- Stops a robot's forearm from rolling too far. It must allow 270° each way from the middle, and stop by 273°.
- It goes between two aluminium castings that turn against each other, with a 1 mm gap between their faces.
- Each face has a groove of 45.5 mm mean radius, 5 mm wide and 3.7 mm deep. The grooves run 144° to each side of the middle, measured to the centres of their round ends.
- The joint's drive pushes with up to 44 Nm.
- No upkeep; some dust.
- 40 a year.

One groove cannot allow more than a full turn, but a loose piece that runs along two can. If it spans an angle a to each side of its middle, the joint turns 2 x (144° - a). The limits of 270° and 273° put a between 7.5° and 9°, so 8° is chosen, for about 272°.

The piece is a curved bar with round ends that match the grooves. It is 4.6 mm wide, for 0.4 mm of play, and 8 mm thick in a space of 8.4 mm, so it slides freely yet cannot climb out.

44 Nm at 45.5 mm is 967 N. That shears about 75 mm² at the gap, or 13 MPa, and presses an end with about 64 MPa. Brass carries this, doesn't rust and slides well on aluminium. It is milled from a block and tumbled smooth. The blow at full speed remains to be tested.

The model, in CadQuery:

```python
"""Stop dog."""

import math
import cadquery as cq

DOG_R = 45.5
DOG_W = 4.6
DOG_T = 8
DOG_ANGLE = 8

r_in = DOG_R - DOG_W / 2
r_out = DOG_R + DOG_W / 2
s = math.sin(math.radians(DOG_ANGLE))
c = math.cos(math.radians(DOG_ANGLE))

# tip of the rounded end on the +x side
tip_x = DOG_R * s + DOG_W / 2 * c
tip_y = -DOG_R * c + DOG_W / 2 * s

result = (
    cq.Workplane("XY")
    .moveTo(-r_out * s, -r_out * c)
    .threePointArc((0, -r_out), (r_out * s, -r_out * c))
    .threePointArc((tip_x, tip_y), (r_in * s, -r_in * c))
    .threePointArc((0, -r_in), (-r_in * s, -r_in * c))
    .threePointArc((-tip_x, tip_y), (-r_out * s, -r_out * c))
    .close()
    .extrude(DOG_T)
)
```
